At each ankle of a walking exoskeleton we want a lever that turns with the joint and offers a place to attach foot hardware later. From the ankle axis: the axle has a 19 mm pilot, a 50 mm head on the lever's inner face and four M5 screws on a 38 mm circle. Two 8 mm dowels sit opposite each other, 16 mm out, 27.5° off the lever's centre line; on the other leg they lean the other way. The lever is 18 mm thick there, and a 50 mm felt washer, held by the dowels, lies on its outer face. At 170 mm a mounting block, 48 × 28 mm, closes the end with two M4 screws 30 mm apart. Stops are hit with 25 N m. The wearer swings it at every step. Two a year, one per leg.

Light weight matters more than strength here, since 25 N m at the axis is only 147 N at the tip. The lever is milled from 6061-T6 plate, 18 mm thick.

The head is 50 mm across, the same as the axle's head and the felt. From there a 26 mm neck runs to 45 mm from the axis and then widens to the block's 48 mm at the tip. The neck sees about 10 MPa, so the wide part can lose its middle: a tapered window from 75 to 150 mm leaves ribs of roughly 7 to 10 mm.

Four dowel holes are drilled instead of two. Each leg uses its own pair, so one program and one part serve both sides.

The two M4 threads in the end face are 13 mm deep and stop 7 mm short of the window. They are drilled in a jig after milling.

The model, in CadQuery:

```python
"""Ankle lever."""

import math
import cadquery as cq

LEAD_IN = 0.5
CORNER = 5.5
LINK_T = 18
AXLE_HEAD_D = 50
AXLE_SEAT = 19
AXLE_PCD = 38
STOP_PIN = 8
STOP_R = 16
ANKLE_RANGE = (5, 50)
LEVER_L = 170
LEVER_NECK, LEVER_NECK_AT, LEVER_W, LEVER_WINDOW = 26, 45, 48, ((6, 75), (15, 150))
LEVER_BLOCK_SCREW = 15


def mirrored(*half):
    """A polygon from its right half."""
    return cq.Workplane("XY").polyline([*half, *[(-x, y) for x, y in half[::-1]]]).close()


def opposite(angle):
    """Two stop pins across from each other take a stop's torque as a pair, so that it doesn't load the joint's bearings sideways."""
    return angle, angle + 180


def pin_spot(angle):
    """Where the stop pin stands, that far round from -Y toward +X."""
    return STOP_R * math.sin(math.radians(angle)), -STOP_R * math.cos(math.radians(angle))


def axle_seat(lever, screws_from, pin_angles):
    """In the lever: the axle's pilot bore, its four screws, and the holes of the stop pins, which are the 8 mm dowels (a pair for each leg)."""
    return (
        lever
        .faces("<Z").workplane(origin=(0, 0, 0))
        .cskHole(AXLE_SEAT, AXLE_SEAT + 2 * LEAD_IN, 90)
        .faces("<Z").workplane(origin=(0, 0, 0))
        .polarArray(AXLE_PCD / 2, screws_from, 360, 4)
        .hole(5, 15)
        .faces(">Z").workplane(origin=(0, 0, 0))
        .pushPoints([pin_spot(a) for a in pin_angles])
        .cskHole(STOP_PIN, STOP_PIN + 2 * LEAD_IN, 90)
    )


ANKLE_PIN = sum(ANKLE_RANGE) / 2


def make_ankle_lever():
    arm = mirrored((LEVER_NECK / 2, 0), (LEVER_NECK / 2, LEVER_NECK_AT), (LEVER_W / 2, LEVER_L)).extrude(LINK_T)
    window = mirrored(*LEVER_WINDOW).extrude(LINK_T).edges("|Z").fillet(CORNER)

    # inside corners rounded for the cutter and outside corners for the hand
    neck = cq.selectors.BoxSelector(
        (-LEVER_NECK / 2 - 1, 15, -1), (LEVER_NECK / 2 + 1, LEVER_NECK_AT + 1, LINK_T + 1)
    )
    lever = (
        cq.Workplane("XY")
        .circle(AXLE_HEAD_D / 2)
        .extrude(LINK_T)
        .union(arm)
        .edges("|Z").edges(neck).fillet(CORNER)
        .edges("|Z and >Y").fillet(2)
        .cut(window)
    )
    lever = axle_seat(lever, 0, opposite(ANKLE_PIN) + opposite(-ANKLE_PIN))
    return (
        lever
        .faces(">Y").workplane(origin=(0, LEVER_L, LINK_T / 2))
        .pushPoints([(-LEVER_BLOCK_SCREW, 0), (LEVER_BLOCK_SCREW, 0)])
        .hole(4, 13)
    )


result = make_ankle_lever()
```
